- Carries one grooved track roller under a sliding beam, on the side of an upright aluminium plate 15 mm thick. This roller sets the beam's height; those above the beam are adjusted to it.
- Datum: the plate's face. The roller's groove runs 12 mm in front of it.
- The roller's inner ring has a 12 mm bore, is 15.9 long and 19 across. Around it, out to 28 across, the roller's faces lie 0.5 mm lower. A loose ring, 4.05 long with a bore of 12.1, fills the space to the plate.
- The plate has a plain 10.1 mm hole. Behind it go a 2 mm washer and a lock nut 11.4 mm high.
- The inner ring must be clamped; the outer ring turns.
- Load: up to 1,120 N across the axle, at the groove.
- The beam's underside passes 19 mm from the axle's middle.
- It must be possible to hold the axle while the nut is tightened from behind.
- 800 a year.

This is a turned part from 18 mm hexagon bar in C45, blackened. The bar's own flats make the 6 mm head, which a spanner holds, and its corners stay well inside the 19 mm to the beam. They overhang the inner ring by 0.9 mm, but the roller's face is 0.5 mm lower there, so it turns clear of them.

The journal is 11.98 mm, a sliding fit in the roller. It ends 0.5 mm before the plate. So the nut's force runs through head, inner ring, loose ring and plate, and the journal's shoulder never takes it instead.

From there an M10 shank passes the plate. It reaches 30 mm from the plate's face: 15 of plate, 2 of washer and 11.4 of nut leave 1.6 mm standing out.

The bending moment at the plate is 1,120 × 12 = 13.4 N m. Even if the thread's 8.2 mm core reached that far, the stress would be about 250 MPa, and drawn C45 yields above 400. Shank and journal are turned in line, as this axle sets the beam's fixed height.

The part in FreeCAD (millimetres):

```python
"""Axle."""

import math

import FreeCAD as App
import Part
from FreeCAD import Vector

ROLLER_BORE = 12
ROLLER_W = 15.9
ROLLER_OFF = 12
AXLE_HEX = 18
AXLE_HEAD = 6
AXLE_M = 10
AXLE_L = 30
AXLE_SEAT = -ROLLER_OFF - ROLLER_W / 2


def turned(profile):
    """A solid about z from its (diameter, z) steps."""
    points = [(0, profile[0][1]), *[(d / 2, z) for d, z in profile], (0, profile[-1][1])]
    wire = Part.makePolygon([Vector(x, 0, z) for x, z in points + points[:1]])
    return Part.Face(wire).revolve(Vector(0, 0, 0), Vector(0, 0, 1), 360)


AXLE_JOURNAL = [(ROLLER_BORE - 0.02, AXLE_SEAT), (ROLLER_BORE - 0.02, -1), (ROLLER_BORE - 0.1, -0.5)]
AXLE_SHANK = [(AXLE_M, -0.5), (AXLE_M, AXLE_L - 1), (AXLE_M - 2, AXLE_L)]
throw = 0

radius = AXLE_HEX / math.cos(math.pi / 6) / 2
corners = [
    Vector(radius * math.cos(i * math.pi / 3), radius * math.sin(i * math.pi / 3), AXLE_SEAT - AXLE_HEAD)
    for i in range(6)
]
head = Part.Face(Part.makePolygon(corners + corners[:1])).extrude(Vector(0, 0, AXLE_HEAD))

axle = (
    head
    .fuse(turned(AXLE_JOURNAL))
    .fuse(turned(AXLE_SHANK).translated(Vector(-throw, 0, 0)))
    .removeSplitter()
)

result = axle
Part.show(result)
```
